A pneumatic gripper picks shogi pieces off a full board with two fingers. Design the finger. Datum: the gripper's centreline at the jaw's lower face, with the jaw in mid-position.

- The jaw's face runs from 12.5 to 32.5 mm off centre and is 14 mm wide. M3 threads at 23.3 and 29.3 mm.
- The jaw moves 3 mm inward and 3.5 mm outward, and presses with up to 44 N.
- Pieces are 22 to 28.5 mm wide and 7 to 10.5 mm thick, on files 35 mm apart. Both neighbours may be of the widest kind.
- The fingers stop 1.5 mm above the board.
- A shroud round the gripper ends 44 mm below the jaw's face and must pass over the tallest pieces.
- Two a year.

Two wide neighbours leave 2 x 35 - 28.5 = 41.5 mm, or 20.75 mm to each side of centre. The grip face stands at 12.5 mm, so the fingers close to 19 mm and open to 32. The tip is 3 mm thick and reaches 19 mm when open, 1.75 mm short of the neighbour. Its last 3 mm taper to 1.5 mm to find the gap.

The finger is 62 mm long. That holds the shroud 19.5 mm above the board, 9 mm over the tallest piece.

Higher up there is room, so the blade thickens to 5 mm. It is 10 mm wide and meets a 5 mm foot through a 3 mm fillet. Just below the fillet the stress is 44 x 54 / (10 x 5² / 6) = 57 MPa, and at the 2.5 mm neck over the tip 55 MPa. 6061-T6 stands over four times that.

The whole outline is milled in one go with the piece on its side; the two holes follow in a jig.

CAD program (CadQuery, mm):

```python
"""Finger. y runs outward from the gripper's centreline and z points down; the jaw's lower face is at z = 89, not 0."""

import cadquery as cq

FINGER_TIP = 151
CLEAR = {2.5: 2.9, 3: 3.4, 4: 4.5, 5: 5.5, 6: 6.6, 8: 9, 10: 11}  # ISO 273 medium
FINGER = [(12.5, 89), (32.5, 89), (32.5, 94), (17.5, 94), (17.5, 126), (15, 138), (15.5, 143), (15.5, FINGER_TIP - 3), (14, FINGER_TIP), (12.5, FINGER_TIP)]
FINGER_W, FINGER_SCREWS = 10, [(0, 23.3), (0, 29.3)]

screws = (
    cq.Workplane("XY", origin=(0, 0, FINGER[0][1]))
    .pushPoints(FINGER_SCREWS)
    .circle(CLEAR[3] / 2)
    .extrude(FINGER[2][1] - FINGER[0][1])
)

finger = (
    cq.Workplane("YZ")
    .polyline(FINGER)
    .close()
    .extrude(FINGER_W / 2, both=True)
    .edges("|X")
    .filter(lambda e: (round(e.Center().y, 1), round(e.Center().z)) in (FINGER[3], FINGER[5]))
    .fillet(3)
    .cut(screws)
)

result = finger
```
